Two flat-fan nozzles hang 200 mm apart under each rotor of a spraying aircraft, on a bracket at the end of a 16 mm upright rod. The datum is the rod's lower end, on its axis, with a 2.9 mm cross screw available 28 mm up. The nozzles' shoulders seat from below at −44 mm. Their M8 stems are 22 mm long with flats 7 mm apart, and the elbow above each needs the last 6 mm. Both fans must keep one direction. An 8 mm feed hose comes down beside the rod to a push-in tee with two 6 mm outlets. The tee's branch is 13 mm across, and its lug seats 7 mm behind its axis, with a screw 10 mm below. Knocks reach 30 N at the nozzle tips, 125 mm below datum, amid spray chemicals. 12,000 a year.

One piece has to hold the rod, two nozzles, a tee and a hose, and at this volume a PA6-GF30 moulding does it without assembly.

The arms are 14 mm thick with a 3.2 mm web between rims of about 2.5 mm. A sideways 30 N bends an arm's root with 30 × 88 mm = 2.6 N m, and the two rims take that at about 16 MPa. The knock also twists the arm, which is to be tested.

The rod's socket is 22 mm outside and 37 mm deep, and tapers to a close fit at its floor. Each nozzle eye is 16 mm high, so 6 mm of stem stands above it for the elbow. Its hole has two flats 7.2 mm apart, which set the fan's direction.

The tee's seat is 11 mm off the axis. That puts the tee at 18 mm, where its 13 mm branch just clears the socket. An eye of 8.6 mm bore at the socket's top guides the hose. The tool parts through both arms, with slides for the socket and the eyes.

The model, in build123d:

```python
"""Spray fork. Its origin is on the rod's axis, 140 above the rod's lower end; z points up."""

import math
from build123d import *

DRAFT = 1.0
FINE_DRAFT = 0.6
LEAD_IN = 0.6
UP, DOWN = (0, 0, 1), (0, 0, -1)
CUT = Mode.SUBTRACT
ROD_D = 16
ROD_Z = (-140, -35)
FORK_TOP, FORK_SCREW, FORK_HALF, NOZZLE_X, NOZZLE_EYE = -103, -112, 7, 100, (-184, -168)
FORK_ARM = [(0, -136), (28, -141), (90, -169), (96, -169), (96, -182), (36, -158), (30, -160), (0, -160)]
FORK_ARCH = 3
HOSE_EYE = (8.6, 12.4, 4)
NOZZLE_FLATS = 7
FORK_TEE_Z = -142
FORK_TEE_SEAT = 11
TEE_LUG = 10


def tan(degrees):
    return math.tan(math.radians(degrees))


def both_sides(half):
    """A closed plan from its right half, which starts and ends on the middle line."""
    return half + [(-x, y) for x, y in half[-2:0:-1]]


def oblong(x0, x1, y0, y1):
    return [(x0, y0), (x1, y0), (x1, y1), (x0, y1)]


def peg(at, way, d, length, draft=0.0):
    """A boss, pin or hole that starts with diameter d and narrows by its draft."""
    place = Plane(at, z_dir=way)
    return Solid.make_cone(d / 2, d / 2 - length * tan(draft), length, place) if draft else Solid.make_cylinder(d / 2, length, place)


def pad(outline, z0, z1, draft=DRAFT, r=0.0, on=Plane.XY):
    """An outline at z0 with corners of radius r, drawn to z1; it narrows by its draft."""
    with BuildSketch(on.offset(z0)) as plan:
        clockwise = sum(a[0] * b[1] - a[1] * b[0] for a, b in zip(outline, outline[1:] + outline[:1])) < 0
        Polygon(*(outline[::-1] if clockwise else outline), align=None)
        if r:
            fillet(plan.vertices(), r)
    with BuildPart() as block:
        extrude(plan.sketch, amount=z1 - z0, taper=draft)
    return block.part


def turned(profile, on=Plane.XY):
    """A profile of (radius, height), revolved."""
    with BuildPart() as body:
        with BuildSketch(Plane.XZ):
            Polygon(*profile, align=None)
        revolve(axis=Axis.Z)
    return body.part.moved(on.location)


HOSE_EYE_AT = (0, FORK_TEE_SEAT + 7, FORK_TOP)


def fork_bores():
    """The rod's seat with the hose's eye, and the eyes for the two nozzles."""
    seat = turned([(0, ROD_Z[0] - 2.4), (5, ROD_Z[0] - 2.4), (5.2, ROD_Z[0]), (ROD_D / 2 + 0.03, ROD_Z[0]), (ROD_D / 2 + 0.4, FORK_TOP - LEAD_IN), (ROD_D / 2 + 0.4 + LEAD_IN, FORK_TOP), (0, FORK_TOP)])
    eye = peg((0, 0, 0), UP, 8.2, 100, -FINE_DRAFT) & pad(oblong(-8, 8, -NOZZLE_FLATS / 2 - 0.1, NOZZLE_FLATS / 2 + 0.1), 0, 100, -FINE_DRAFT)
    return [[seat, peg(HOSE_EYE_AT, DOWN, HOSE_EYE[0], HOSE_EYE[2], DRAFT)]] + [[eye.moved(Pos(x, 0, NOZZLE_EYE[0]))] for x in (NOZZLE_X, -NOZZLE_X)]


def arched(outline, arcs):
    """An outline on the XZ plane whose named sides rise in arcs."""
    with BuildSketch(Plane.XZ) as plan:
        with BuildLine():
            for k, (a, b) in enumerate(zip(outline, outline[1:] + outline[:1])):
                SagittaArc(*sorted((a, b)), FORK_ARCH) if k in arcs else Line(a, b)
        make_face()
    return plan.sketch


pocket = [(12.6, -140.6), (27.5, -143.5), (89, -171.2), (92, -171.4), (92, -177.6), (36.5, -155.3), (29.5, -157.3), (12.6, -157.3)]
pockets, tee_screw, (_, eye, high) = [arched([(end * x, z) for x, z in pocket], (1, 4)) for end in (1, -1)], FORK_TEE_Z - TEE_LUG, HOSE_EYE
hose_eye = peg(HOSE_EYE_AT, DOWN, eye, high) + pad(oblong(-eye, eye, 0, HOSE_EYE_AT[1]), FORK_TOP, FORK_TOP - high, 0)
with BuildPart() as fork:
    extrude(arched(both_sides(FORK_ARM), (1, 4, 9, 12)), amount=FORK_HALF)
    draft(fork.faces().filter_by(Plane.XZ, reverse=True), Plane.XZ, DRAFT)
    mirror(about=Plane.XZ)
    add(peg((0, 0, FORK_TOP), DOWN, ROD_D + 6, FORK_TOP - ROD_Z[0] + 3))
    add([peg((0, 0, FORK_SCREW), (0, side, 0), 8.5, 12, DRAFT) for side in (1, -1)])
    add([peg((x, 0, NOZZLE_EYE[0]), UP, 16, NOZZLE_EYE[1] - NOZZLE_EYE[0]) for x in (NOZZLE_X, -NOZZLE_X)])
    for side in (1, -1):
        for plan in pockets:
            extrude(plan.moved(Pos(0, side * (FORK_HALF + 1), 0)), amount=FORK_HALF - 0.6, dir=(0, -side, 0), taper=DRAFT, mode=CUT)
        add(pad(oblong(-10.2, 10.2, -157.3, -143.6), side * (FORK_HALF + 1), side * 1.6, on=Plane.XZ), mode=CUT)
    add([peg((0, 0, tee_screw), (0, side, 0), 6.6, high, DRAFT) for side, high in ((1, FORK_TEE_SEAT), (-1, FORK_HALF))])
    add(hose_eye & pad(oblong(-eye / 2, eye / 2, FORK_TOP - high, FORK_TOP + 1), 0, -HOSE_EYE_AT[1] - eye / 2, FINE_DRAFT, on=Plane.XZ))
    add(sum(fork_bores(), []), mode=CUT)
    add([peg((0, 0, FORK_SCREW), (0, -1, 0), 3.1, 13), peg((0, 0, FORK_SCREW), (0, 1, 0), 2.4, 13)], mode=CUT)
    add([peg((0, 0, tee_screw), (0, side, 0), 2.3, 13, -0.52) for side in (1, -1)], mode=CUT)

result = fork.part
```
